A lid for the gearbox that turns a toy tank's turret, clamped between its ABS tray and the metal deck. Points are (ahead, right) of the turret's axis; depths count down from the deck.

- Tray's rim, 1.0 down: (35.4, -9.5) (31.1, -12.7) (19, -12.7) (5.2, -5.1) (5.2, 3.4) (10.4, 7.8) (26.4, 7.8) (26.4, 12.7) (35.4, 12.7), corners 1.6.
- Gear pins, 1.0 thick, ending at the deck: A (12.9, 0), B (19.95, -2.57), C (24.54, -6.42). Their gears' tops: 1.15, 5.1 and 3.5 down. Wheels on B and C: 9.4 across.
- Deck pegs, 1.44 thick, 0.9 long: (16, 4.5), (30, -8.5).
- Ring gear on the turret's axis: 22.0 across. Deck boss at (11, -10.8): 4.2 across.
- Motor, 6 thick, lying across 30.7 ahead, from -2.9 to 10.3, axis 4.1 down.

Pin A takes 3 N sideways. 100,000 a year.

The gap between tray and deck sets the plate at 1.0 thick, with the tray's outline. I cut it back to 22.8 round the ring gear and to 5.0 round the deck's boss, which leaves 0.4 at each.

The lid holds the pins' upper ends in 1.02 holes right through; the deck shuts them in. At pin A, 3 N on 1 x 1 mm is 3 MPa. PA6 takes that, and lets A's gear rub on the plate. Over B and C, bosses 3.95 and 2.35 long reach down to 0.15 above the gears. They are 2.0 across, because C's wheel passes B's pin with only 6 - 4.7 = 1.3 to the pin's middle.

Nylon swells and its shrinkage scatters, so only the rear peg has a round hole, 1.5 across. The front one has a slot 0.6 longer, pointing at the rear peg. Two pads, 0.1 high, keep the motor down in its cradle.

Injection moulded, parted on the flat top.

The part in build123d (millimetres):

```python
"""Turret gearbox lid. x runs backward, with the turret's axis at x = 69, and y to the right; z runs up, with the deck's underside at z = 26."""

from functools import cache
from math import atan2, cos, degrees, radians, sin, tan
from build123d import *

CUT = Mode.SUBTRACT
SCREW_BOSS = 3.6
PIN_SEAT = 1.02
PIN_BOSS = 2.0
PEG_HOLE = 1.5
END_PLAY = 0.15
HULL_WALL = 1.0
DECK_Z = 27
MODULE = 0.3
SHIFT = 0.35
PINION, WHEEL, CLUTCH_WHEEL, CLUTCH_PINION, RING = 10, 30, 40, 14, 72  # teeth
WHEEL_FACE = 1.2
STAGE_STEP = 1.6
CENTRES = MODULE * (PINION + WHEEL) / 2


def polar(centre, radius, angle):
    return centre[0] + radius * cos(radians(angle)), centre[1] + radius * sin(radians(angle))


TURRET_X = 69
CLUTCH_AT = (TURRET_X - MODULE * (RING + CLUTCH_PINION) / 2, 0)
MIDDLE_ANGLE, WORM_WHEEL_ANGLE = 200, 220
MIDDLE_AT = polar(CLUTCH_AT, MODULE * (CLUTCH_WHEEL + PINION) / 2, MIDDLE_ANGLE)
WORM_WHEEL_AT = polar(MIDDLE_AT, CENTRES, WORM_WHEEL_ANGLE)
WORM_D = 3.6
WORM_X, WORM_Z = WORM_WHEEL_AT[0] - WORM_D / 2 - MODULE * (WHEEL / 2 - SHIFT), 21.9
TURN_MOTOR_D = 6
LID = 1.0
LID_Z = DECK_Z - HULL_WALL - LID
TRAY_OUTLINE = [(33.6, -9.5), (37.9, -12.7), (50, -12.7), (63.8, -5.1), (63.8, 3.4), (58.6, 7.8), (42.6, 7.8), (42.6, 12.7), (33.6, 12.7)]
TRAY_SCREWS, LID_PEGS = [(46.5, 10.3), (58, -10.8)], [(39, -8.5), (53, 4.5)]
LID_SLOT = 0.6  # the front peg's hole is so much longer toward the rear peg, which places the lid
WORM_WHEEL_Z = WORM_Z - WHEEL_FACE / 2
MIDDLE_Z = WORM_WHEEL_Z - STAGE_STEP


def at_z(z):
    return Plane.XY.offset(z)


def slope(angle):
    return tan(radians(angle))


def draw_out(plane, sketch, depth, draft=0, mode=Mode.ADD):
    """Extrudes a sketch from a plane, to either side, narrowing by the draft."""
    solids = extrude(sketch, abs(depth), dir=(0, 0, 1), mode=Mode.PRIVATE).solids()
    if draft:
        solids = [solid.draft(solid.faces().sort_by(Axis.Z)[1:-1], Plane.XY, draft) for solid in solids]
    add([plane * (solid if depth > 0 else solid.mirror(Plane.XY)) for solid in solids], mode=mode)


def outline(points, r=0):
    with BuildSketch() as sketch:
        Polygon(*points, align=None)
        if r:
            fillet(sketch.vertices(), r)
    return sketch.sketch


def prism(plane, points, depth, draft=0, r=0, mode=Mode.ADD):
    draw_out(plane, outline(points, r), depth, draft, mode)


def pads(plane, boxes, depth, draft=0, r=0, mode=Mode.ADD):
    """Rectangular pads or pockets, each given as (u from, u to, v from, v to)."""
    with BuildSketch() as sketch:
        for u0, u1, v0, v1 in boxes:
            with Locations(((u0 + u1) / 2, (v0 + v1) / 2)):
                RectangleRounded(abs(u1 - u0), abs(v1 - v0), r) if r else Rectangle(abs(u1 - u0), abs(v1 - v0))
    draw_out(plane, sketch.sketch, depth, draft, mode)


def bosses(plane, spots, d, depth, draft=0, mode=Mode.ADD):
    """Round bosses or holes, d across on the plane."""
    tip = d / 2 - abs(depth) * slope(draft)
    shapes = [Solid.make_cone(d / 2, tip, abs(depth)) if draft else Solid.make_cylinder(d / 2, abs(depth))]
    add([plane * Pos(*spot) * Rot(0 if depth > 0 else 180, 0, 0) * shape for spot in spots for shape in shapes], mode=mode)


def holes(plane, spots, d, depth, draft=0, lead=0.15):
    """Holes with a lead-in at their mouth."""
    bosses(plane, spots, d, depth, draft, CUT)
    bosses(plane, spots, d + 2 * lead, (lead + 0.05) * (1 if depth > 0 else -1), 45, CUT)


TURRET_PINS = [WORM_WHEEL_AT, MIDDLE_AT, CLUTCH_AT]
RING_ROOM = MODULE * (RING / 2 + 2)


@cache
def make_turret_gearbox_lid():
    with BuildPart() as lid:
        prism(at_z(LID_Z), TRAY_OUTLINE, LID, r=1.6)
        bosses(at_z(LID_Z), [(TURRET_X, 0)], 2 * RING_ROOM, LID, mode=CUT)
        bosses(at_z(LID_Z), TRAY_SCREWS[1:], SCREW_BOSS + 1.4, LID, mode=CUT)  # room for the root of the deck's boss
        for pin, wheel in zip(TURRET_PINS, (WORM_WHEEL_Z, MIDDLE_Z)):
            bosses(at_z(LID_Z), [pin], PIN_BOSS, wheel + WHEEL_FACE + END_PLAY - LID_Z, 0.2)
        bosses(at_z(LID_Z + LID), TURRET_PINS, PIN_SEAT, -5, mode=CUT)
        front, rear = LID_PEGS
        holes(at_z(LID_Z + LID), [rear], PEG_HOLE, -LID)
        with BuildSketch() as slot:
            with Locations(front):
                SlotCenterToCenter(LID_SLOT, PEG_HOLE, rotation=degrees(atan2(rear[1] - front[1], rear[0] - front[0])))
        draw_out(at_z(LID_Z + LID), slot.sketch, -LID, mode=CUT)
        draw_out(at_z(LID_Z + LID - 0.15), slot.sketch, 0.15, -45, CUT)
        pads(at_z(LID_Z), [(WORM_X - 1.5, WORM_X + 1.5, y, y + 1.1) for y in (1, 7.4)], WORM_Z + TURN_MOTOR_D / 2 - LID_Z)
    return lid.part


result = make_turret_gearbox_lid()
```
